Cover the foot of a 69 kg walking robot with something that bears scuffs and kicks. It carries no weight: a 5 mm sole under the foot plate does that.

Origin at the ankle's centre, y back, z up; the floor is at z = -60.
- The foot plate is 8 mm thick with its top at z = -47. It reaches from y = -159 to 74 and x = ±42. Three 3.4 mm holes, counterbored from below, are at (0, -130) and (±26, -70).
- The leg's fork, 36 mm wide, comes down to the ankle from above. Behind it, two rods end in 23 mm eyes at (±27, 54, 12).
- The foot tips its toes up 52 degrees, and rolls 28 degrees to either side. The shin's cover ends at z = 43, where its front is at y = -31 and it is 50 mm wide; at z = 100 it is at y = -43 and 62 mm wide. Its front is rounded: at z = 50 and x = ±22 it has fallen back to about y = -25.5.

Left and right feet are alike. 1,000 a year; the mould can't have slides.

Scuffs and kicks ask for a skin that gives, so I mould the shoe in TPU with a 2.2 mm wall. It is a hood, open below for the foot plate and above for the leg, and it widens all the way down. Core and cavity part along z without slides.

The mouth's rim is at z = -2, just below the rods' eyes. At the front the instep ends at y = -70. With the toes up 52 degrees that edge swings to about y = -45, z = 54, some 11 mm in front of the shin's cover; the rim's inner edge comes within 10 mm. The tight spot is with the foot rolled 28 degrees as well: the rim's inner edge at x = 24, y = -56 then swings to about (22, -27, 50), only 1 to 2 mm from the cover. The skin gives if it brushes there, but the instep must not be any higher.

Three bosses stand on the plate's top and take thread-forming screws from below, so no screw shows. A welt, 0.8 mm proud, runs round the lowest 9 mm, where most kicks land. The shoe is about 256 mm long and 100 mm wide, and symmetrical, so one mould serves both feet.

The model, in CadQuery:

```python
"""Shoe."""

import math
import cadquery as cq

ANKLE_H = 60
WALL = 2.2
DRAFT = 1.5

# Rows from the bottom up: z, x from, x to, y of the front, y of the back, fullness (back, front), y of the parting.
SHOE_SKIN = ((-55, -49, 49, -170, 84, (4, 2.6), -85), (-42, -48, 48, -168, 83, (4, 2.6), -80), (-31, -46, 46, -154, 82, (3.8, 2.6), -66),
             (-22, -44, 44, -122, 81, (3.5, 2.6), -40), (-12, -42, 42, -90, 79, (3.2, 2.6), -14), (-2, -40, 40, -70, 77, (3, 2.6), 4))
WELT = (0.8, -46)
BOSS_D, PILOT_D, PILOT_DEPTH = 5.6, 2.4, 24  # screw bosses of the covers
SOLE_T, FOOT_T = 5, 8
FOOT_TOP = SOLE_T + FOOT_T - ANKLE_H
SHOE_SCREWS = [(0, -130), (-26, -70), (26, -70)]


def section(z, x0, x1, y0, y1, n, mid, slope):
    """A full oval across the limb, whose two halves lean in from the parting by the draft."""
    x, half, edges = (x0 + x1) / 2, (x1 - x0) / 2, []
    for high, power in zip((y1 - mid, y0 - mid), n):
        lean = min(slope * abs(high), 0.6 * half)
        turns = [k * math.pi / 200 for k in range(201)]
        rise = [abs(math.sin(t)) ** (2 / power) if 0 < k < 200 else 0 for k, t in enumerate(turns)]
        fine = [(x + (half - lean * r) * math.copysign(abs(math.cos(t)) ** (2 / power), math.cos(t)), mid + high * r) for t, r in zip(turns, rise)]
        run = [0]
        for a, b in zip(fine, fine[1:]):
            run.append(run[-1] + math.dist(a, b))
        between = []
        for k in range(1, 12):
            s = run[-1] * k / 12
            i = max(j for j, length in enumerate(run) if length <= s)
            t = (s - run[i]) / (run[i + 1] - run[i])
            between.append([a + (b - a) * t for a, b in zip(fine[i], fine[i + 1])])
        ways = [cq.Vector(-lean, way * high, 0).normalized() * (run[-1] / 12) for way in (1, -1)]
        points = [cq.Vector(*p, z) for p in (fine[0], *between, fine[-1])]
        edges.append(cq.Edge.makeSpline(points, tangents=ways, parameters=[float(k) for k in range(13)], scale=False))
    return cq.Wire.assembleEdges(edges)


def even(rows):
    """Rows at even steps, on curves that pass through the given ones and never overshoot them."""
    flat = [(*r[:5], *r[5], r[6]) for r in rows]
    steps = [math.hypot(b[0] - a[0], max(abs(v - u) for u, v in zip(a[1:5], b[1:5]))) for a, b in zip(flat, flat[1:])]
    rates = [[(v - u) / h for u, v in zip(a, b)] for a, b, h in zip(flat, flat[1:], steps)]
    slopes = [rates[0], *([2 * p * q / (p + q) if p * q > 0 else 0 for p, q in zip(a, b)] for a, b in zip(rates, rates[1:])), rates[-1]]
    out, count = [], min(max(round(sum(steps) / 18), 12, len(rows) + 4), 32)
    for i in range(count):
        s, k = i * sum(steps) / (count - 1), 0
        while k < len(steps) - 1 and s > steps[k]:
            s, k = s - steps[k], k + 1
        t, h = s / steps[k], steps[k]
        r = [(1 + 2 * t) * (1 - t) ** 2 * a + t * (1 - t) ** 2 * h * p + t * t * (3 - 2 * t) * b + t * t * (t - 1) * h * q
             for a, b, p, q in zip(flat[k], flat[k + 1], slopes[k], slopes[k + 1])]
        out.append((*r[:5], (r[5], r[6]), r[7]))
    return out


def neighbours(rows):
    return [(rows[max(k - 1, 0)], rows[min(k + 1, len(rows) - 1)]) for k in range(len(rows))]


def laid(wall=0.0):
    """The skin's rows, moved inward by a wall and run 1 mm past both open ends."""
    rows = list(SHOE_SKIN)
    if wall:
        rows = [(r[0], *(r[i] + wall * math.hypot(1, (b[i] - a[i]) / (b[0] - a[0])) * (1 if i % 2 else -1) for i in range(1, 5)), *r[5:])
                for r, (a, b) in zip(rows, neighbours(rows))]
        rows[0] = (rows[0][0] - 1, *rows[0][1:])
        rows[-1] = (rows[-1][0] + 1, *rows[-1][1:])
    return even(rows)


def body(wall=0.0):
    """The solid inside the skin; with a wall, the room inside that wall."""
    rows = laid(wall)
    steep = [min(math.hypot(1, max(abs(b[1] - a[1]), abs(b[2] - a[2])) / (b[0] - a[0])), 4) for a, b in neighbours(rows)]
    return cq.Solid.makeLoft([section(*r, math.tan(math.radians(DRAFT)) * s) for r, s in zip(rows, steep)])


def cone(level, height, d, centre, draft):
    """A round prism that grows upward by the draft."""
    grow = height * math.tan(math.radians(draft))
    return cq.Solid.makeCone(d / 2, d / 2 + grow, height, cq.Vector(*centre, level), cq.Vector(0, 0, 1))


def beyond(level, way):
    """All that lies past a level."""
    return cq.Workplane("XY", origin=(0, 0, level + way * 500)).box(1000, 1000, 1000)


def wall_at(room, u, v):
    """The height of the room's ceiling over a point."""
    ray = cq.Edge.makeLine(cq.Vector(u, v, -200), cq.Vector(u, v, 200))
    return max(p.Z for p in ray.intersect(room).Vertices())


welt = cq.Workplane(obj=body(-WELT[0])).cut(beyond(WELT[1], 1))
outer = cq.Workplane(obj=body()).union(welt)
inside = body(WALL)

# Bosses for tapping screws that come from behind, with blind holes from inside
room = cq.Workplane(obj=inside)
pilots = []
for c in SHOE_SCREWS:
    top = wall_at(inside, *c)
    room = room.cut(cone(FOOT_TOP, top + 14 - FOOT_TOP, BOSS_D, c, 0.7))
    pilots.append(cone(FOOT_TOP, min(top - FOOT_TOP - 1.5, PILOT_DEPTH), PILOT_D, c, -0.6))

cover = outer.cut(beyond(SHOE_SKIN[0][0] + 0.2, -1), clean=False).cut(room, clean=False)
for pilot in pilots:
    cover = cover.cut(pilot, clean=False)

result = cq.Workplane(obj=max(cover.solids().vals(), key=lambda s: s.Volume()))
```
